Three greased gear axes stand on the side of a treat thrower's case. Close them in, and carry the outer ends of two pins. Positions are (behind, above) a fixed datum; heights are from the case's middle plane, mm.

- Case face at 13.4. Above and behind the cam gear it ends at a step outward, 17.4 from the gear's axis at the nearest, with a 1 mm fillet at its foot. Screw bosses for 2.2 screws at (3, 101) and (21, 46.5), tops at 17.4.
- Cam gear at (22, 93): radius 14.1, from 18.7 to 22.7. Only its rim, radius 11.1 to 12.7, is flat enough to run against; the hub carries gate marks. Its 4 mm pin reaches 30.
- Reduction gear at (25.3, 74.4): radius 14 from 15.2 to 18.2, then radius 6 up to 22.7. Its 3 mm pin reaches 26.6.
- Motor pinion at (28.4, 56.7): radius 5, end at 21.9. It may creep off its shaft.

Allow both pins 0.7 of end room. Tooth forces reach 18 N. Crumbs must stay out. 200,000 a year.

With both pins held at their far ends, tooth forces no longer bend them as cantilevers, so the cover is a bearing support as well as a lid. PC-ABS keeps the pin holes in place better than plain ABS, and a shallow tray is easy to injection mould.

The inside follows the gears: radius 15 mm round the two wheels, 14 mm wide at the motor, with 2 mm walls. Blind bosses outside take the pins, with floors at 30.7 and 27.3 mm for the asked end room. Both holes go without draft, so the cam pin's stays 4.04 mm wide down to its floor, 7.1 mm deep; polished core pins will draw from that. With a draft of 1° a side beyond its first 3 mm, it would narrow to 3.92 mm across where the 4 mm pin should end. The cover would stop about 2 mm short, or its boss be strained by forcing it.

Inside, each gear gets its own end stop. A narrow ring of 11.9 mm radius faces the cam gear's rim at 0.2 mm and keeps the roof at least 0.7 mm off the hub. The reduction gear's boss also stops 0.2 mm short of its gear. A post stands 0.4 mm from the motor pinion, so it can't work off its shaft.

Two ears, 2 mm thick, rest on the case's bosses. So that the rim sits flat too, its outer bottom edge has a 0.7 mm chamfer beside the case's step. Left sharp, that edge, 17 mm from the cam gear's axis, would ride up to 0.2 mm high on the fillet. The chamfer leaves 1.3 mm of the wall to bear on the case there.

The model, in build123d:

```python
"""Gear cover."""

import math
from build123d import *

DRAFT = 1
ROOT = 1
SMALL, LARGE = 2.2, 2.9  # thread-forming screws
CLEAR = {SMALL: 2.5, LARGE: 3.2}
LEAD_IN = 0.4
LAND = 8  # length of a cored hole that goes without draft: more than the pins' holes, or the cam pin would jam
PIN_ROOM = 0.7  # end room of a pin between blind holes: ISO 2338 allows 0.5 on the length
CASE_IN = 11
CASE_WALL = 2.4
CAM_AT = (22, 93)
CAM_PIN = 4
CAM_PIN_L = 45
PIN = 3
IDLER_PIN_L = 16
RUN = 0.2
FIRST_STAGE, SECOND_STAGE, TRAIN_ANGLE = (0.5, 18, 54), (0.6, 18, 45), -80  # module, pinion, wheel
FIRST_Z, SECOND_Z, COVER_IN, COVER_WALL, COVER_R = (15.2, 18.2), (18.7, 22.7), 23.6, 2, 15
THRUST_R = 11.9  # the cover bears on the cam gear's rim, and stands clear of the gate marks on its hub
MOTOR_SINK = 0.9
COVER_SCREWS = [(3, 101), (21, 46.5)]
MOTOR_SHAFT_L = 10


def polar(radius, angle, about=(0, 0)):
    return about[0] + radius * math.cos(math.radians(angle)), about[1] + radius * math.sin(math.radians(angle))


def slope(angle):
    return math.tan(math.radians(angle))


def centres(stage):
    return stage[0] * (stage[1] + stage[2]) / 2


CASE_OUT = CASE_IN + CASE_WALL
IDLER_AT = polar(centres(SECOND_STAGE), TRAIN_ANGLE, CAM_AT)
MOTOR_AT = polar(centres(FIRST_STAGE), TRAIN_ANGLE, IDLER_AT)
CAM_PIN_Z, IDLER_PIN_Z = -CASE_IN - 4, (FIRST_Z[0] + SECOND_Z[1] - IDLER_PIN_L - PIN_ROOM) / 2  # the floors of the holes in the case that take the pins' other ends


def outline(points):
    """A polygon; a third number rounds that corner."""
    clockwise = sum(a[0] * b[1] - a[1] * b[0] for a, b in zip(points, [*points[1:], points[0]])) < 0
    with BuildSketch(mode=Mode.PRIVATE) as sketch:
        Polygon(*[p[:2] for p in (points[::-1] if clockwise else points)], align=None)
        for x, y, radius in (p for p in points if len(p) == 3):
            fillet(sketch.vertices().sort_by_distance((x, y, 0))[0], radius)
    return sketch.face()


def strip(start, end, width):
    heading = math.degrees(math.atan2(end[1] - start[1], end[0] - start[0]))
    return outline([polar(width / 2, heading + side, point) for point, side in ((start, -90), (end, -90), (end, 90), (start, 90))])


def prism(face, z0, z1, draft=DRAFT, mode=Mode.ADD, on=Plane.XY):
    """The face at z0, drawn to z1 and narrowing by the draft."""
    foot = Plane((0, 0, z0), z_dir=(0, 0, z1 - z0))
    solid = Solid.extrude(Pos(0, 0, z0) * face, (0, 0, z1 - z0))
    if draft:
        solid = solid.draft([side for side in solid.faces() if abs(side.normal_at().Z) < 0.5], foot, draft)
    add(on * solid, mode=mode)


def corners(part, inside=True):
    """The sharp inside corners of a part, or its sharp outside edges."""
    sides = {}
    for face in part.faces():
        for edge in face.edges():
            sides.setdefault(edge, []).append((edge, face.normal_at(edge @ 0.5)))
    pairs = [(*pair[0], pair[1][1]) for pair in sides.values() if len(pair) == 2]
    return ShapeList(edge for edge, left, right in pairs if left.get_angle(right) > 5 and (left.cross(right).dot(edge % 0.5) < 0) == inside)


def at_height(*levels):
    """Picks the edges that lie flat at one of these heights."""
    return lambda edge: any(all(abs((edge @ t).Z - z) < 0.001 for t in (0, 0.3, 1)) for z in levels)


def posts(places, d, z0, z1, draft=DRAFT, mode=Mode.ADD, on=Plane.XY):
    """Round posts, d across at z0 and narrowing toward z1."""
    h, axes = abs(z1 - z0), [Plane((*place, z0), z_dir=(0, 0, z1 - z0)) for place in places]
    add([on * (Solid.make_cone(d / 2, d / 2 - h * slope(draft), h, a) if draft else Solid.make_cylinder(d / 2, h, a)) for a in axes], mode=mode)


def holes(places, d, z0, z1, lead_in=LEAD_IN, on=Plane.XY):
    """Cored holes from z0 to z1, with a lead-in at z0; deep ones taper beyond their land."""
    knee = z0 + math.copysign(LAND, z1 - z0) if abs(z1 - z0) > LAND + 0.5 else z1
    posts(places, d, z0, knee, 0, Mode.SUBTRACT, on)
    if knee != z1:
        posts(places, d, knee, z1, DRAFT, Mode.SUBTRACT, on)
    if lead_in:
        posts(places, d + 2 * lead_in, z0, z0 + math.copysign(lead_in + 0.1, z1 - z0), 45, Mode.SUBTRACT, on)


def pin_seats(places, d, z0, z1):
    """Blind holes for steel pins from z0 to z1, in bosses that close them."""
    posts(places, d + 3.8, z0, z1 + math.copysign(1.7, z1 - z0), 2)
    holes(places, d + 0.04, z0, z1)


def turned(points, arc=360, mode=Mode.ADD, on=Plane.XY):
    """A section of (radius, height) points, revolved."""
    add(on * Solid.revolve(Plane.XZ * outline(points), arc, Axis.Z), mode=mode)


top, ear = COVER_IN + COVER_WALL, CASE_OUT + 4
with BuildSketch(mode=Mode.PRIVATE) as room:
    with Locations(Location(CAM_AT, TRAIN_ANGLE)):
        with Locations((centres(SECOND_STAGE) / 2, 0)):
            SlotCenterToCenter(centres(SECOND_STAGE), 2 * COVER_R)
        with Locations((centres(SECOND_STAGE) + centres(FIRST_STAGE) / 2, 0)):
            SlotCenterToCenter(centres(FIRST_STAGE), 14)
    fillet(room.vertices().sort_by_distance((*MOTOR_AT, 0)).filter_by(lambda v: abs(math.dist((v.X, v.Y), IDLER_AT) - COVER_R) < 0.01)[:2], 2 * COVER_WALL)
with BuildPart() as cover:
    prism(Face(room.face().outer_wire().offset_2d(COVER_WALL)), CASE_OUT, top)
    fillet(cover.edges().filter_by(at_height(top)), ROOT + COVER_WALL)
    turned([(COVER_R + COVER_WALL - 0.7, CASE_OUT), (COVER_R + COVER_WALL + 1, CASE_OUT), (COVER_R + COVER_WALL + 1, CASE_OUT + 1.7)],
           90, Mode.SUBTRACT, Plane((*CAM_AT, 0)))  # a chamfer above and behind the cam gear, clear of the fillet at the case's step
    for screw, toward in zip(COVER_SCREWS, (CAM_AT, MOTOR_AT)):
        prism(strip(screw, toward, 5.6), ear, ear + 2)
    posts(COVER_SCREWS, 6, ear, ear + 2)
    prism(room.face(), CASE_OUT, COVER_IN, mode=Mode.SUBTRACT)
    fillet(corners(cover.part).filter_by(at_height(COVER_IN)), ROOT)
    holes(COVER_SCREWS, CLEAR[SMALL], ear + 2, ear, 0)
    turned([(THRUST_R - 1.5, COVER_IN), (THRUST_R - 0.5, SECOND_Z[1] + RUN), (THRUST_R + 0.5, SECOND_Z[1] + RUN), (THRUST_R + 1.5, COVER_IN)], on=Plane((*CAM_AT, 0)))
    pin_seats([CAM_AT], CAM_PIN, COVER_IN, CAM_PIN_Z + CAM_PIN_L + PIN_ROOM)
    pin_seats([IDLER_AT], PIN, SECOND_Z[1] + RUN, IDLER_PIN_Z + IDLER_PIN_L + PIN_ROOM)
    fillet(corners(cover.part).filter_by(at_height(top)), ROOT)
    posts([MOTOR_AT], 6, COVER_IN, CASE_IN + MOTOR_SINK + MOTOR_SHAFT_L + 2 * RUN, 2)  # keeps the pinion on its shaft

result = cover.part
```
